- Holds an ultrasonic transducer in front of a small dish, looking back into it.
- Datum: the flat floor in the dish's middle, 32 mm across, with a hole 6.2 mm wide and 7.4 deep on the axis.
- The transducer is 9.9 mm across, 7.1 long and weighs 0.7 g. Its face belongs 31 mm above the floor, on the axis. Two pins at its back take thin wires, which come up through the floor 10 mm from the axis.
- Sound at 40 kHz must pass between transducer and dish with as little in its way as possible. What returns straight from the middle of the dish is unwanted.
- The dish turns at up to 12.5 rpm indoors; fingers will touch the part.
- 200 a year, white like the dish.

Sound has to get past whatever holds the transducer, so a tube is out. Three blades, 2.4 mm thick and set edge-on to the axis, leave the space between them open and still stand a careless finger better than one thin post. The wires follow one of them up.

The blades end in a ring with a 10.1 mm bore. A narrow ledge in it stops the transducer with its face 31 mm above the floor, and leaves an 8.7 mm opening for the sound. The ring's wall is 1.8 mm, to cast little shadow.

At the foot a 6 mm pin, 7 long, is glued into the dish, and an 8.5 mm collar sets the height. The collar rises to a cone so that it prints without support. The cone scatters little: it is one wavelength wide and covers 7% of the 32 mm floor (8.5² / 32²). Most of what the floor sends straight back to the transducer gets there, 0.18 ms after it leaves (62 mm at 343 m/s). A cone as wide as the floor would stand in the wires' way and spare no waiting, because the transducer both sends and listens, and rings on for about 1 ms after each ping anyway.

So the straight return is shut out by time. The controller's designer is asked for pings of 8 waves (0.2 ms at 40 kHz) and a receiver that ignores the first 2 ms from the start of each. The last of the floor's return is back after 0.38 ms (0.2 + 0.18), which leaves 1.6 ms for its repeats and the ringing to die away. The price is that the receiver is blind to things nearer than about 0.35 m.

White PLA suits so light a load. It is printed solid, ring down: the blades lean inward as they rise and carry collar and pin, and the ledge slopes so that it needs no support.

The model, in CadQuery:

```python
"""Feed horn. Three legs hold the transducer with its face at the focus, looking into the dish, which throws its sound into a beam. The collar lies on z = 0."""

import cadquery as cq

PUSH = 0.1
STEM_H = 9
DISH_D, DISH_DEPTH, DISH_T = 114, 24.6, 1.6
FOCUS = round(STEM_H + DISH_T + (DISH_D / 2) ** 2 / (4 * DISH_DEPTH), 1)
HORN_SEAT, HORN_PIN_D, HORN_PIN_L, HORN_COLLAR_D = 12.6, 6, 7, 8.5
HORN_RING_H, HORN_WALL, HORN_LEDGE, LEGS, LEG_T = 7, 1.8, 1, 3, 2.4
SENSOR_D = 9.9


collar, bore, seat = HORN_COLLAR_D / 2, SENSOR_D / 2 + PUSH, FOCUS - HORN_SEAT
outside, mouth = bore + HORN_WALL, bore - 0.2 - HORN_LEDGE / 2

# pin and collar, whose cone prints without support
pin = (
    cq.Workplane("XZ")
    .polyline([(0, -HORN_PIN_L), (HORN_PIN_D / 2, -HORN_PIN_L), (HORN_PIN_D / 2, 0), (collar, 0), (collar, 1), (0, 1 + collar)])
    .close()
    .revolve(360, (0, 0, 0), (0, 1, 0))
    .faces("<Z").edges().chamfer(0.3)
)

# ring: a narrow land, then a slope that prints without support
ring = (
    cq.Workplane("XZ")
    .polyline([(mouth, seat - HORN_LEDGE), (outside, seat - HORN_LEDGE), (outside, seat + HORN_RING_H), (bore, seat + HORN_RING_H), (bore, seat), (bore - 0.2, seat)])
    .close()
    .revolve(360, (0, 0, 0), (0, 1, 0))
    .faces(">Z").edges(cq.selectors.RadiusNthSelector(0)).chamfer(0.3)
)

leg = (
    cq.Workplane("XZ")
    .polyline([(0, 0), (collar - 0.5, 0), (outside - 0.2, seat - HORN_LEDGE), (mouth + 0.1, seat - HORN_LEDGE), (0, 2 * collar)])
    .close()
    .extrude(LEG_T / 2, both=True)
)

horn = pin
for k in range(LEGS):
    horn = horn.union(leg.rotate((0, 0, 0), (0, 0, 1), k * 360 / LEGS))
horn = horn.union(ring)

result = horn
```
